A jointed prosthetic foot needs a rigid front part that carries the toe load back to a pivot and a cushion. Datum: floor under the ankle; x to the rear, z up, mm.

- Pivot at (−20, 31): pin 9.96 diameter, 44.6 long under its head. Two head flats, 11.9 apart, must stop it turning.
- Heel part at the pivot: 30 wide, 32.8 over its bushings' flanges.
- Cushion: 32 across the foot, 24 long, 22 thick, to be squeezed to 20. Its top bears on a plane through the pivot that rises 42° forward, centred 36 from the pivot. Two pegs, 6.4 diameter, 7 long, 14 apart across the foot.
- Stop plate: top face at z 20, reaching forward to x −50, 16 wide there.
- Room in the cover: forward to x −180, up to 60 wide, underside from z 8.9.
- Load: 950 N upward at x −147. Toes rise 8°.
- 50 a year.

The load stands 127 mm ahead of the pivot: 121 N m, and 3.4 kN on the cushion. I mill the part from 7075-T6 and anodise it.

At the rear, a fork 33.2 mm wide inside leaves 0.2 mm a side over the flanges. Its ears are 6.4 mm thick, and a slot 1.5 mm deep in one of them holds the pin head's flats. The slot runs out at the rear.

The cushion's seat is parallel to the heel's plane and 20 mm from it, which gives the 2 mm squeeze. A horn rises in front to back the upper part of the seat. The web ahead of the fork slot starts at x −44, so the stop plate reaches 6 mm under it.

In front the part splits into two blades. They are about 10 mm thick at the root, where bending is about 80 MPa, and thin to 5 mm at the tips, where little moment is left. Where the blades lie on the cover's sole, their lower edges are rounded by 2 mm, so that they don't cut it.

CAD program (build123d, mm):

```python
"""Forefoot member."""

import math
from build123d import *

ANKLE_TOP = 93  # more than the part's height; the plan and the fork's slot are extruded by it
LEAD_IN = 0.5
TOE_PIN = (-20, 31)
FORK_GAP = 33.2
FORK_W = 46
PIN_D = 10
PIN_AF = 12
PIN_SINK = 1.5
PIN_SLOT, PIN_SLOT_OPEN, PIN_SLOT_CORNER = 9.5, 15, 4  # the slot's ends, from the pin; on the forefoot it runs out at the rear
PIN_HEAD_Y = PIN_SINK - FORK_W / 2
SEAT_ANGLE = 42
BUMPER_AT = 36
BUMPER_T = 20
PEG_D = 6
PEG_HOLE = 8
PEG_Y = 7
SOLE_Z = 9
SOLE_EDGE = 2
KEEL_Z = 20
WEB_X = -44
SLOT_CORNER = 5.5
HORN_X, HORN_W, HORN_TOP, EAR_TOP = -62, 32.8, 52, 41


def ahead(pin, angle, along, above):
    """The x and z of a point on a line that rises forward from a pin."""
    c, s = math.cos(math.radians(angle)), math.sin(math.radians(angle))
    return pin[0] - along * c + above * s, pin[1] + along * s + above * c


FOREFOOT_SIDE = [(-10, KEEL_Z, 10), (-10, EAR_TOP, 10), (-56, EAR_TOP, 6), (-68, HORN_TOP, 0), (-80, HORN_TOP, 0), (-82, 34, 12), (-147, 15, 40), (-179, 14, 0), (-179, SOLE_Z, 0),
                 (-143, SOLE_Z, 40), (-100, 19, 100), (-70, KEEL_Z, 100)]
FOREFOOT_PLAN = [(-9, FORK_W / 2, 0), (-104, FORK_W / 2, 100), (-152, 29, 100), (-178, 28, 9.5), (-178, 8, 9.5), (-92, 5.5, 5.5)]  # one side
UP = (Align.CENTER, Align.CENTER, Align.MIN)


def rounded(corners):
    """A face in the XY plane from corners (x, y) or (x, y, radius)."""
    points, ends = [Vector(c[0], c[1]) for c in corners], []
    for k, (p, c) in enumerate(zip(points, corners)):
        a, b, r = (points[k - 1] - p).normalized(), (points[(k + 1) % len(points)] - p).normalized(), c[2] if len(c) > 2 else 0
        half = math.acos(a.dot(b)) / 2
        ends.append((p + a * (r / math.tan(half)), p + (a + b).normalized() * (r / math.sin(half) - r), p + b * (r / math.tan(half))) if r else (p, None, p))
    edges = []
    for (start, middle, end), (following, _, _) in zip(ends, ends[1:] + ends[:1]):
        edges += [Edge.make_three_point_arc(start, middle, end)] if middle else []
        edges += [Edge.make_line(end, following)] if (following - end).length > 1e-5 else []
    face = Face(Wire(edges))
    return face if face.normal_at().Z > 0 else -face


def both_sides(corners):
    return rounded(corners + [(x, -y, r) for x, y, r in reversed(corners)])


def turned(corners):
    """Revolves a half section of corners (radius, z) about Z."""
    return Solid.revolve(Plane.XZ * rounded(corners), 360, Axis.Z)


def side_plane(y=0):
    """Sketches in x and z; the normal points to -y."""
    return Plane.XZ.offset(-y)


def slope_plane(pin, angle, along, above):
    """A seat that rises forward from a pin: its normal points up, its x to the rear."""
    x, z = ahead(pin, angle, along, above)
    return Plane(Location((x, 0, z), (0, angle, 0)))


def blind_hole(place, d, depth):
    """A drilled hole that ends in the drill's point, going down from a place."""
    return place * turned([(0, 0), (d / 2, 0), (d / 2, -depth), (0, -depth - d / 2 / math.tan(math.radians(59)))])


def on_pin(pin, y):
    """A place on a pivot, facing outward."""
    return Location((pin[0], y, pin[1]), (math.copysign(90, -y), 0, 0))


def pin_slot(pin, rear):
    """The floor of the slot that keys a pin's head."""
    return on_pin(pin, PIN_HEAD_Y) * both_sides([(x, PIN_AF / 2, PIN_SLOT_CORNER) for x in (rear, -PIN_SLOT)])


def pin_hole(pin):
    """The hole through both ears of a fork, with its lead-in in the slot's floor."""
    return on_pin(pin, PIN_HEAD_Y) * turned([(0, -FORK_W), (PIN_D / 2, -FORK_W), (PIN_D / 2, -LEAD_IN), (PIN_D / 2 + LEAD_IN, 0), (0, 0)])


def on_sole(plan):
    """A member's plan, standing on the sole, with the edge that bears on the cover rounded."""
    body = Solid.extrude(Pos(0, 0, SOLE_Z) * plan, (0, 0, ANKLE_TOP))
    return body.fillet(SOLE_EDGE, body.edges().group_by(Axis.Z)[0])


def peg_places(seat):
    return [seat.location * Pos(0, y) for y in (-PEG_Y, PEG_Y)]


def peg_hole(place):
    return blind_hole(place, PEG_D, PEG_HOLE) + place * turned([(0, 0), (PEG_D / 2 + LEAD_IN, 0), (0, -PEG_D / 2 - LEAD_IN)])


def forefoot_slot():
    return both_sides([(0, FORK_GAP / 2, 0), (WEB_X, FORK_GAP / 2, SLOT_CORNER)])


def horn_plan():
    return both_sides([(0, HORN_W / 2, 0), (HORN_X - HORN_W / 2, HORN_W / 2, HORN_W / 2)])


BUMPER_SEAT = slope_plane(TOE_PIN, SEAT_ANGLE, BUMPER_AT, -BUMPER_T)

with BuildPart() as part:
    extrude(side_plane() * rounded(FOREFOOT_SIDE), FORK_W, both=True)
    add(on_sole(both_sides(FOREFOOT_PLAN)), mode=Mode.INTERSECT)
    with BuildSketch(Plane.XY.offset(EAR_TOP)):
        Rectangle(200, 2 * FORK_W)
        add(horn_plan(), mode=Mode.SUBTRACT)
    extrude(amount=EAR_TOP, mode=Mode.SUBTRACT)
    extrude(forefoot_slot(), ANKLE_TOP, mode=Mode.SUBTRACT)
    with Locations(BUMPER_SEAT):
        Box(100, FORK_GAP, 2 * BUMPER_T, align=UP, mode=Mode.SUBTRACT)
    add([peg_hole(place) for place in peg_places(BUMPER_SEAT)], mode=Mode.SUBTRACT)
    extrude(pin_slot(TOE_PIN, PIN_SLOT_OPEN), PIN_SINK, mode=Mode.SUBTRACT)
    add(pin_hole(TOE_PIN), mode=Mode.SUBTRACT)

result = part.part
```
